A drone's battery hatch is hooked in at the front and screwed down at the back. Design the hook; 60 a year.

Datum is the nose tip, x aft, z up, y 0 on the centreline. The hatch's front edge crosses the centreline at x 104. The fuselage skin ends 0.6 mm ahead of it. Both are 2 mm thick and share one outer surface: half widths 56, 87 and 114 mm and tops at z 60, 97 and 127, at x 40, 100 and 200, with nearly elliptical sections.

Under the fuselage skin there is a pocket 38 mm wide, centred, whose floor lies 9.6 mm below the outer surface. The crew tips the hatch by about 20 degrees to hook it in.

Air suction lifts the front edge with up to 20 N. Temperatures run from -20 to 45 °C.

The hook must follow a surface that curves both ways, on the hatch and under the fuselage skin. Printing PA12 gives that face without a tool.

It is a curved plate 32 mm long, 36 mm wide and 2.5 mm thick. Its upper face lies 2.15 mm below the outer surface: 2 mm of skin and 0.15 mm for adhesive. About 23 mm is bonded under the hatch and 9 mm reaches forward.

The width leaves 1 mm on each side of the pocket. Below the plate about 5 mm stays free, which is the room for tipping the hatch in.

With 20 N at the tip, the bending stress at the hatch's edge is 20 x 9 / (36 x 2.5² / 6) = 4.8 MPa, about a tenth of the nylon's strength.

The model, in build123d:

```python
"""Nose hatch tongue. Bonded under a hatch's front edge."""

import functools
import math
from bisect import bisect_right
from build123d import *

SIDES = (-1, 1)
GLUE = 0.15  # bond line
HULL_ROWS = (
    (0, 0, 0, 0, 0, 2, 2),
    (10, 28, 28, -26, 0, 2, 2),
    (40, 56, 60, -48, 0, 2, 2.1),
    (100, 87, 97, -71, 0, 2.1, 2.3),
    (200, 114, 127, -92, 0, 2.3, 2.6),
    (320, 130, 142, -108, 0, 2.3, 2.6),
    (470, 139, 146, -122, 0, 2.3, 2.6),
    (620, 140, 143, -130, 0, 2.3, 2.6),
    (800, 134, 133, -132, 0, 2.3, 2.5),
    (1000, 116, 112, -118, 0, 2.3, 2.4),
    (1200, 88, 88, -91, 0, 2.2, 2.2),
    (1400, 61, 62, -55, 0, 2.1, 2.1),
    (1600, 45, 44, -39, 0, 2, 2),
    (1780, 35, 35, -35, 0, 2, 2),
    (1840, 32, 32, -32, 0, 2, 2),
)
WALL = 2
ROOM, DRAFT = WALL + GLUE, 0.025  # skin with bond line; slope of a section at the centreline, where the fuselage's left and right halves meet
TONGUE_W = 36
TONGUE_X = (104, 917)  # front edges of the hatches at the spine


def steps(first, last, count):
    return [first + (last - first) * k / (count - 1) for k in range(count)]


def block(place, length, width, low, high):
    return Solid.make_box(length, width, high - low, Plane(place * Pos(-length / 2, -width / 2, low)))


def cut(*shapes):
    add(shapes, mode=Mode.SUBTRACT)


@functools.cache
def blend(rows, x):
    """The row at x, on curves that pass through the rows and never overshoot them. A body that starts in a point gets a round nose."""
    warp = (lambda v: math.sqrt(max(v - rows[0][0], 0))) if rows[0][1] == 0 else (lambda v: v)
    knots = [warp(r[0]) for r in rows]
    k = min(max(bisect_right(knots, warp(x)) - 1, 0), len(rows) - 2)
    h = knots[k + 1] - knots[k]
    t = (warp(x) - knots[k]) / h

    def slope(j, i):
        p, q = ((rows[m + 1][i] - rows[m][i]) / (knots[m + 1] - knots[m]) for m in (max(j - 1, 0), min(j, len(rows) - 2)))
        return 2 * p * q / (p + q) if p * q > 0 else 0

    return [(1 + 2 * t) * (1 - t) ** 2 * rows[k][i] + t * t * (3 - 2 * t) * rows[k + 1][i] + h * t * (1 - t) * ((1 - t) * slope(k, i) - t * slope(k + 1, i)) for i in range(1, 7)]


def oval_point(rows, x, angle, inset=0):
    """The point at that angle from the top, toward +y, and so far under the skin."""

    def radius(x, angle):
        half, top, bottom, mid, above, below = blend(rows, x)
        s, c = math.sin(math.radians(angle)), math.cos(math.radians(angle))
        high, n = (top - mid, above) if c > 0 else (mid - bottom, below)
        return (abs(s / half) ** n + ((abs(c) + DRAFT * abs(s)) / high) ** n) ** (-1 / n)

    r = radius(x, angle)
    if inset:
        r -= inset * math.hypot(1, radius(x + 0.5, angle) - radius(x - 0.5, angle), math.degrees(radius(x, angle + 0.5) - radius(x, angle - 0.5)) / r)
    return Vector(x, r * math.sin(math.radians(angle)), blend(rows, x)[3] + r * math.cos(math.radians(angle)))


def oval_curve(rows, x, inset, side, shift=0, count=17):
    points = [oval_point(rows, x, side * a, inset) + Vector(0, shift, 0) for a in steps(0, 180, count)]
    ends = [Vector(0, side * k, -DRAFT) * (a - b).length * math.cos(math.pi / 2 / (count - 1)) for a, b, k in ((points[0], points[1], 1), (points[-1], points[-2], -1))]
    return Edge.make_spline(points, ends, parameters=list(range(count)), scale=False)


def stations(rows, first, last):
    """Where a loft takes its sections: close together at a round nose and at both ends."""
    nose, tail = rows[0][0], rows[-1][0]
    if rows[0][1]:
        xs = steps(first, last, round((last - first) / 16) + 2)
    else:
        a, b = (math.sqrt((x - nose) / (tail - nose)) for x in (first, last))
        xs = [nose + (tail - nose) * u * u for u in steps(a, b, round(32 * (b - a)) + 4)]
    return sorted(xs + [end + share * (xs[k] - end) for end, k in ((first, 1), (last, -2)) for share in (0.15, 0.45)])


@functools.cache
def oval_body(rows, first, last, inset=0):
    return Solid.make_loft([Wire([oval_curve(rows, x, inset, side) for side in SIDES]) for x in stations(rows, first, last)])


hull_body = functools.partial(oval_body, HULL_ROWS)
x = TONGUE_X[0]

with BuildPart() as tongue:
    add(block(Pos(x + 7, 0, 0), 32, TONGUE_W, 50, 160))
    add(hull_body(x - 20, x + 35, ROOM), mode=Mode.INTERSECT)
    cut(hull_body(x - 20, x + 35, ROOM + 2.5))

result = tongue.part
```
